This piece holds the bearings on which the robot's head turns. Datum: the neck's axis and the top of the 4 mm neck plate; x points to the servo.

- Plate: Ø24 hole on the axis; four M4 threads on Ø68 at 60°, 120°, 240° and 300° from x.
- Two 6805 bearings (25 x 37 x 7) carry a hollow shaft that starts 3 above the plate. A Ø30 clip on it sits under the lower bearing. Cables come up through the plate into its Ø18 bore.
- The servo starts at x 32. A fixed tube of Ø85 bore surrounds the rest.
- A gear turns with the shaft, its underside at 47. A Ø4 pin hangs from it to 41, at radius 23, opposite the servo when the head looks ahead.

The head works to ±60° and must be stopped at ±65°. A guest may push it with 50 N, 234 above the plate, or turn it with 5.4 N m. 12 a year.

Both bearings sit in one Ø37 H7 bore, cut in one setting, so they line up. It is turned from 6061. A 14 mm gap puts their centres 21 apart, and the push then loads the upper one with 50 x 223 / 21 = 530 N, well within its rating.

The lower bearing rests on a step at 7. Below it a Ø34.5 relief clears the shaft's clip, and a Ø20 hole passes the cables. A groove at 35 takes the retaining ring.

A Ø24 spigot, 3 long, centres the housing in the plate, and a Ø80 x 5 flange takes the screws. The flange is cut flat at x 29, 3 short of the servo.

The body is Ø56. Its 9.5 wall holds two Ø4 stop pins at radius 23, 75° to each side of the moving pin. Two pins touch 10° apart, which stops the head at 65°. Each sees 5.4 / 0.023 = 235 N.

The part in OpenSCAD (millimetres):

```openscad
// Neck housing. Seats two 6805 bearings in one bore, and carries the two stop pins; its spigot centres it in the neck plate.

$fn = 180;
eps = 0.01;

SIDES = [1, -1];  // left, right
CLEAR_4 = 4.5;  // ISO 273 clearance hole
LEAD_IN = 0.5;
PIN_ROOM = 1;
PIN_TIGHT = 0.02;
// 6805
NECK_BEARING = [25, 37, 7];
NECK_BEARING_UP = 7;
NECK_BEARING_GAP = 14;
NECK_BORE = 18;
NECK_HOUSING = [56, 39];
NECK_FLANGE = [80, 5];
NECK_FLAT = 29;
NECK_PCD = 68;
NECK_SPIGOT = [24, 3];
GEAR_W = 6;
NECK_STOP = 65;
NECK_PIN_R = 23;
NECK_PIN_D = 4;

function ring(radius, angles) = [for (a = angles) [radius * cos(a), radius * sin(a)]];

NECK_HOUSING_SCREWS = ring(NECK_PCD / 2, [60, 120, 240, 300]);

NECK_UPPER_BEARING = NECK_BEARING_UP + NECK_BEARING[2] + NECK_BEARING_GAP;
NECK_BEARING_END = NECK_UPPER_BEARING + NECK_BEARING[2];
NECK_HOUSING_CLIP = [39, 1.6];
NECK_STOP_ANGLES = [for (side = SIDES) 180 + side * (NECK_STOP + 2 * asin(NECK_PIN_D / 2 / NECK_PIN_R))];
NECK_HOUSING_OUTSIDE = [
    [NECK_HOUSING[0] / 2 - LEAD_IN, NECK_HOUSING[1]],
    [NECK_HOUSING[0] / 2, NECK_HOUSING[1] - LEAD_IN],
    [NECK_HOUSING[0] / 2, NECK_FLANGE[1]],
    [NECK_FLANGE[0] / 2, NECK_FLANGE[1]],
    [NECK_FLANGE[0] / 2, 0]
];
NECK_SPIGOT_R = NECK_SPIGOT[0] / 2 - 0.02;
NECK_SPIGOT_OUTSIDE = [
    [NECK_SPIGOT_R, 0],
    [NECK_SPIGOT_R, LEAD_IN - NECK_SPIGOT[1]],
    [NECK_SPIGOT_R - LEAD_IN, -NECK_SPIGOT[1]]
];
NECK_HOUSING_INSIDE = [
    [NECK_BORE / 2 + 1, -NECK_SPIGOT[1]],
    [NECK_BORE / 2 + 1, 2],
    [17.25, 2],
    [17.25, NECK_BEARING_UP],
    [NECK_BEARING[1] / 2, NECK_BEARING_UP],
    [NECK_BEARING[1] / 2, NECK_HOUSING[1] - LEAD_IN],
    [NECK_BEARING[1] / 2 + LEAD_IN, NECK_HOUSING[1]]
];

// A solid of revolution about Z from [radius, z] corners.
module turned(outline) {
    rotate_extrude()
        polygon(outline);
}

module groove(outer, z, width) {
    translate([0, 0, z])
        cylinder(d = outer, h = width);
}

module housing() {
    difference() {
        turned(concat(NECK_HOUSING_OUTSIDE, NECK_SPIGOT_OUTSIDE, NECK_HOUSING_INSIDE));

        groove(NECK_HOUSING_CLIP[0], NECK_BEARING_END, NECK_HOUSING_CLIP[1]);

        translate([NECK_FLAT, -NECK_FLANGE[0] / 2, -eps])
            cube([20, NECK_FLANGE[0], NECK_FLANGE[1] + 2 * eps]);

        for (p = NECK_HOUSING_SCREWS)
            translate([p[0], p[1], -eps])
                cylinder(d = CLEAR_4, h = NECK_FLANGE[1] + 2 * eps);

        for (p = ring(NECK_PIN_R, NECK_STOP_ANGLES))
            translate([p[0], p[1], NECK_HOUSING[1] - GEAR_W - PIN_ROOM])
                cylinder(d = NECK_PIN_D - PIN_TIGHT, h = GEAR_W + PIN_ROOM + eps);
    }
}

housing();
```
